- Connects two neighbouring AAA cells that lie head to tail in a toy's battery bay: it touches one cell's plus pole and carries the other's minus spring.
- Datum: the bay's roof, measured down. The cells' axes are 5.6 mm below it and 10.7 mm apart; the door is 11.2 mm below it.
- The part slides in from the door's side between two plastic stems, 20.3 mm apart at the mouth and 19.9 at the roof. It must stay in with the door off.
- Ribs stand 1.75 mm out from the end wall. They overlap the part's side edges and leave a slot behind them, 0.8 mm deep at the mouth and 0.4 at the roof. A cell put in backwards rests on them and must not make contact.
- The minus spring is a bought cone with a 6.5 mm foot, soldered on. It alone takes up cell lengths from 43.5 to 44.5 mm.
- Current: 0.8 A, 2 A at starts.
- 300,000 a year.

At 300,000 a year a progressive die is the natural tool, and phosphor bronze conducts, springs and solders. The plate is 0.3 mm thick, 19.7 × 10.8 mm, and nickel plated against corrosion.

It drops between the stems with play. Near its lower edge a barb on each side widens it to 20.6 mm, more than the 20.3 mm mouth, so the barbs bite and hold it without the door.

For each cell a tongue, 3 mm wide and 2.4 mm long, is cut free and bent up 22 degrees. Its tip stands 0.84 mm above the plate, on the cell's axis. It reaches a plus pole but stays below the ribs, so the flat end of a reversed cell cannot touch it.

The tongue is stiff on purpose: 3 × 110,000 × 0.00675 / 2.4³ = 161 N/mm. The coil spring does the moving. Both tongues are alike, so one plate serves with the minus pole on the left or on the right. The tongue on the minus side stands inside the spring's foot but does not centre it: it is 3 mm wide in a 5.5 mm opening, and ends at the axis. A jig must hold the spring on the cell's axis for soldering, because its foot clears the ribs by only about 0.4 mm.

The model, in build123d:

```python
"""Bridge contact, drawn flat with Y up toward the bay's roof.

Y = 0 is the plate's lower edge, 10.9 mm below the roof; the tongues rise toward +Z, to the cells.
"""

import math
from build123d import *

CELL_PITCH = 10.7
CONTACT_T, CONTACT_H, CONTACT_W = 0.3, 10.8, 9
BARB_H, BARB_Y = 0.45, (1, 2.6)  # these bite into the slot, so that the plates stay in with the door off
SPRING_TONGUE_W, TONGUE_L, TONGUE_ROOT, TONGUE_BEND, TONGUE_R, TONGUE_K, LANCE_W = 3, 2.4, 3.1, 22, 0.6, 0.43, 0.6
TONGUE_STRAIGHT = TONGUE_L - math.radians(TONGUE_BEND) * (TONGUE_R + TONGUE_K * CONTACT_T)
TAG_W, TAG_L, TAG_HOLE_D = 3, 5.5, 1.2
TAG_HOLE_Y = CONTACT_H + TAG_L - 1.5
cells = 2

centres = [(k - (cells - 1) / 2) * CELL_PITCH for k in range(cells)]
half = (CONTACT_W + (cells - 1) * CELL_PITCH) / 2
with BuildPart() as plate:
    with BuildSketch():
        with Locations((0, CONTACT_H / 2)):
            RectangleRounded(2 * half, CONTACT_H, 0.4)
        Polygon((-half - BARB_H, BARB_Y[0]), (half + BARB_H, BARB_Y[0]), (half, BARB_Y[1]), (-half, BARB_Y[1]), align=None)
        if cells == 1:
            with Locations((0, CONTACT_H + TAG_L / 2 - 0.5)):
                RectangleRounded(TAG_W, TAG_L + 1, 0.4)  # solder tag
            with Locations((0, TAG_HOLE_Y)):
                Circle(TAG_HOLE_D / 2, mode=Mode.SUBTRACT)
        with Locations(*[(x, TONGUE_ROOT) for x in centres]):
            Rectangle(SPRING_TONGUE_W + 2 * LANCE_W, TONGUE_L + LANCE_W, align=(Align.CENTER, Align.MIN), mode=Mode.SUBTRACT)
    extrude(amount=CONTACT_T)
    for x in centres:
        with BuildSketch(Plane.YZ.offset(x)):
            with BuildLine():
                top, under = [CenterArc((TONGUE_ROOT, CONTACT_T + TONGUE_R), r, -90, TONGUE_BEND) for r in (TONGUE_R, TONGUE_R + CONTACT_T)]
                Polyline(top @ 1, top @ 1 + (top % 1) * TONGUE_STRAIGHT, under @ 1 + (under % 1) * TONGUE_STRAIGHT, under @ 1)
                Line(top @ 0, under @ 0)
            make_face()
        extrude(amount=SPRING_TONGUE_W / 2, both=True)

result = plate.part
```
